- The main frame in the middle of a toy robot's hollow head; it also forms the core of both ears.
- Datum: the head's centre, x sideways, z up. Mating plates are 2.5 mm thick (2.7 at most).
- Skin: 1.2 mm thick, 53 x 41 outside, inner corner radius 10. Side openings 17.2 high let the ears out; one 2.2 screw joins each ear.
- Inside: a tie 24 wide at z = 4, and a crown plate 20 wide right under the skin's top. Both must be gripped.
- Below the skin: a seat, held at x = 5 to 9.5 on both sides.
- Neck: 2.5 thick, rocking about a fore-and-aft axis at z = -21.75, its top 16 above that. It must stop at 12 degrees each way.
- A loose key, 16 wide, at z = -13.25, is held down by the neck.
- Loads: 10 N from a fingertip; the robot's 1.7 N, lifted by its head, taken as 2.5 N.
- 20,000 a year.

Skin, seat, neck and key all need a place from one frame, so I put them in one plate of laser-cut 2.5 mm plywood. Its outline, 50.6 x 38.6 mm with 10 mm corners, fills the skin and backs it against fingers.

An arch in the lower edge is the neck's stop. At 12 degrees the neck's top takes up 2.5 cos 12° + 2 x 16 sin 12° = 9.1 mm, so the arch is that wide. It leaves 1 mm above the neck.

The key's slot crosses the arch and runs 3.5 mm into the wood on each side. A pull on the head goes from key to plate and never reaches the skin.

The tie's mortise and the crown's notch are 0.2 mm narrow, to grip. Two tenons pass through the skin and hold the seat. The ears stand out 7 mm, are 17 mm high, and each has a 1.76 mm screw pilot.

CAD program (CadQuery, mm):

```python
"""Bulkhead, drawn flat round the head's centre: x is sideways, y here is the brief's z, and the ply's mid-plane is at z = 0."""

import math
import cadquery as cq

PLY = 2.5
PRESS = 0.2  # a mortise that holds by itself is this much shorter than its tenon: twice the laser's scatter
LEAD_IN = 0.4  # chamfer on pressed tenons
PLAY = 0.2  # a mortise that only locates is this much over, and so is every mortise across the ply, which runs from 2.3 to 2.7
PILOT = 1.76
HEAD_W, HEAD_H = 53, 41
WRAP_T = 1.2  # the wrap is the head's skin, of the thickest ply that the shop takes round these corners
HEAD_R = 10 + WRAP_T  # the least bend radius and the wrap
RIB_EDGE = HEAD_H / 2 - WRAP_T
EAR_H, EAR_OUT, EAR_R, EAR_SCREW = 17, 7, 5, 3.3
CROWN_W = 20
TIE_W = 24
TIE_Z = 4
SEAT_TENONS = [(-9.5, -5), (5, 9.5)]  # the bulkhead's, through the wrap's ends and the seat
NECK_SWING = 12
HEAD_RISE = (HEAD_H + PLY) / 2  # from the axis, in the middle of the seat, to the head's centre
HOOK_TOP = 16
HOOK_AT = 8.5
ARCH_W = PLY * math.cos(math.radians(NECK_SWING)) + 2 * HOOK_TOP * math.sin(math.radians(NECK_SWING))
KEY_W, KEY_Z = 16, HOOK_AT - HEAD_RISE


def about(middle, size=PLY):
    return middle - size / 2, middle + size / 2


def patch(us, vs):
    """A block of the ply's thickness between two ranges."""
    return (
        cq.Workplane("XY")
        .center(sum(us) / 2, sum(vs) / 2)
        .box(us[1] - us[0], vs[1] - vs[0], PLY)
    )


def tenon(us, vs):
    """A block with a lead-in at each corner; its root lies inside the plate."""
    return patch(us, vs).edges("|Z").chamfer(LEAD_IN)


# under the wrap, the plate has the wrap's inner outline
plate = (
    cq.Workplane("XY")
    .box(HEAD_W - 2 * WRAP_T, 2 * RIB_EDGE, PLY)
    .edges("|Z")
    .fillet(HEAD_R - WRAP_T)
)

# both ears are the ends of one bar across the plate
ears = (
    cq.Workplane("XY")
    .box(HEAD_W + 2 * EAR_OUT, EAR_H, PLY)
    .edges("|Z")
    .fillet(EAR_R)
)
plate = plate.union(ears)

for foot in SEAT_TENONS:
    plate = plate.union(tenon(foot, (-HEAD_H / 2 - PLY, PLY - RIB_EDGE)))

screws = (
    cq.Workplane("XY")
    .pushPoints([(-HEAD_W / 2 - EAR_SCREW, 0), (HEAD_W / 2 + EAR_SCREW, 0)])
    .circle(PILOT / 2)
    .extrude(PLY, both=True)
)

result = (
    plate
    .cut(screws)
    .cut(patch(about(0, CROWN_W - PRESS), (RIB_EDGE - PLY, RIB_EDGE)))  # a notch that grips the crown
    .cut(patch(about(0, TIE_W - PRESS), about(TIE_Z, PLY + PLAY)))  # it grips on the tie's cut edges, and has play across the ply
    .cut(patch(about(0, KEY_W + PLAY), about(KEY_Z, PLY + PLAY)))  # the key's edges lie in its slot, so that a pull on the head never reaches the wrap
    .cut(patch(about(0, ARCH_W), (-RIB_EDGE, HOOK_TOP + 1 - HEAD_RISE)))  # the neck's hook swings between its sides
)
```
